A robot's leg has to be joined to the gear housing that carries its wheels. Take the axle's centre as datum, 50 mm above the floor. The housing reaches 33 mm inward, 32 mm outward, 28 mm to each side along the axle, 32 mm down and 42 mm up; its two top edges along the axle are chamfered 3 mm. Its inward face has four M5 threads, at ±9 mm along the axle and ±22 mm in height. The leg is an angle of two 3 mm walls that ends 45 mm above the axle, each wall at 45° to it and leaning 8.5° inward. The walls have 12 mm wide tabs, centred 20 mm to either side along the axle and 0.9 mm outward of it. A 28 mm shaft sleeve leaves the housing upward, leaning 12° inward. Wheel hubs begin 42 mm to each side. The foot stands on 167 N and takes 9 N m of peak axle torque. It is in plain view indoors; 20 are needed a year.

The housing must go in from below and be held on one face, so the natural shape is a U, open at the bottom. It is folded from 3 mm 5052, which welds to the leg. The walls stand 66 mm apart inside, which leaves the 65 mm housing 1 mm of room. The housing's designer is asked for a 5 mm chamfer on its inward top edge. The corners of the 3 mm chamfer would run √(4² + 1²) − 4 = 0.12 mm into the fold's 4 mm inside radius, and keep the housing from lying flat on the wall that holds it; those of a 5 mm one lie 5 − 4 = 1 mm past the fold, on the flats. The fold is deep and narrow, so it needs a gooseneck punch.

The top has two slots at 45° for the leg's tabs, with 0.15 mm of play a side, so the leg finds its place before welding. Between them a 30.5 mm hole lets the leaning sleeve through.

Four 5.5 mm holes in the inner wall take the housing's screws. Their rows are 44 mm apart, so the peak torque loads a row with 9/0.044 = 205 N. The saddle is 76 mm long and stays 4 mm clear of each wheel hub. Its outer wall ends 12 mm above the floor and has an arch cut in it.

CAD program (FreeCAD, mm):

```python
"""Foot saddle."""

import math
import FreeCAD as App
import Part
from FreeCAD import Vector

SHEET, BEND_R = 3, 4
SPLAY = 8.5
LEG_TAB = (30, 12, 2.5)
TAB_PLAY = 0.15
LEG_INSET = 23  # from the leg's outer faces to the drive's axis
FOOT_X, FOOT_Y, FOOT_Z = 36, 38, 45  # the saddle, from the axle's middle
FOOT_SCREWS = [(y, z) for y in (-9, 9) for z in (-22, 22)]
CASE_IN, CASE_TOP = FOOT_X - SHEET, FOOT_Z - SHEET
SLEEVE_D = 28
CLEAR = {3: 3.4, 4: 4.5, 5: 5.5, 6: 6.6}
SIDES = (-1, 1)
X = Vector(1, 0, 0)
Y = Vector(0, 1, 0)
Z = Vector(0, 0, 1)
LEAN = math.tan(math.radians(SPLAY))
LEG_WAY = Vector(-LEAN, -LEAN, 1).normalize()
LEG_TILT = math.degrees(math.acos(LEG_WAY.z))
UP_THE_LEG = App.Rotation(Y, -LEG_TILT).multVec(Z)  # seen from the foot


def drill(part, points, way, d, depth):
    """The part with holes from points along way."""
    return part.cut([Part.makeCylinder(d / 2, depth, Vector(*p), way) for p in points])


def make_foot_saddle():
    out, outer_skirt, inner_skirt = BEND_R + SHEET, -38, -30
    corner, slant = LEG_INSET - FOOT_Z * LEAN, LEG_TAB[2] * LEAN

    profile = [(FOOT_X, outer_skirt), (FOOT_X, FOOT_Z), (-FOOT_X, FOOT_Z), (-FOOT_X, inner_skirt),
               (-CASE_IN, inner_skirt), (-CASE_IN, CASE_TOP), (CASE_IN, CASE_TOP), (CASE_IN, outer_skirt)]
    points = [Vector(x, -FOOT_Y, z) for x, z in profile]
    part = Part.Face(Part.makePolygon(points + points[:1])).extrude(Vector(0, 2 * FOOT_Y, 0))
    for x, z, r in ((CASE_IN, CASE_TOP, BEND_R), (FOOT_X, FOOT_Z, out)):
        bends = [e for e in part.Edges
                 if any(e.CenterOfMass.distanceToPoint(Vector(s * x, 0, z)) < 1e-4 for s in SIDES)]
        part = part.makeFillet(r, bends)

    part = drill(part, [(FOOT_X, 0, -43)], -X, 52, SHEET)  # the arch
    part = drill(part, [((CASE_TOP + SHEET / 2) * UP_THE_LEG.x / UP_THE_LEG.z, 0, FOOT_Z)], -Z, SLEEVE_D + 2.5, SHEET)
    part = drill(part, [(-FOOT_X, y, z) for y, z in FOOT_SCREWS], X, CLEAR[5], SHEET)

    # slots for the leg's tabs
    width, length = SHEET + slant + 2 * TAB_PLAY, LEG_TAB[1] + 2 * TAB_PLAY
    slots = []
    for s in SIDES:
        x, y = corner - (SHEET - slant) / 2, s * (corner - LEG_TAB[0])
        slot = Part.makeBox(width, length, SHEET, Vector(x - width / 2, y - length / 2, CASE_TOP))
        slots.append(slot.rotated(Vector(0, 0, 0), Z, -45 * s))
    return part.cut(slots).removeSplitter()


result = make_foot_saddle()
Part.show(result)
```
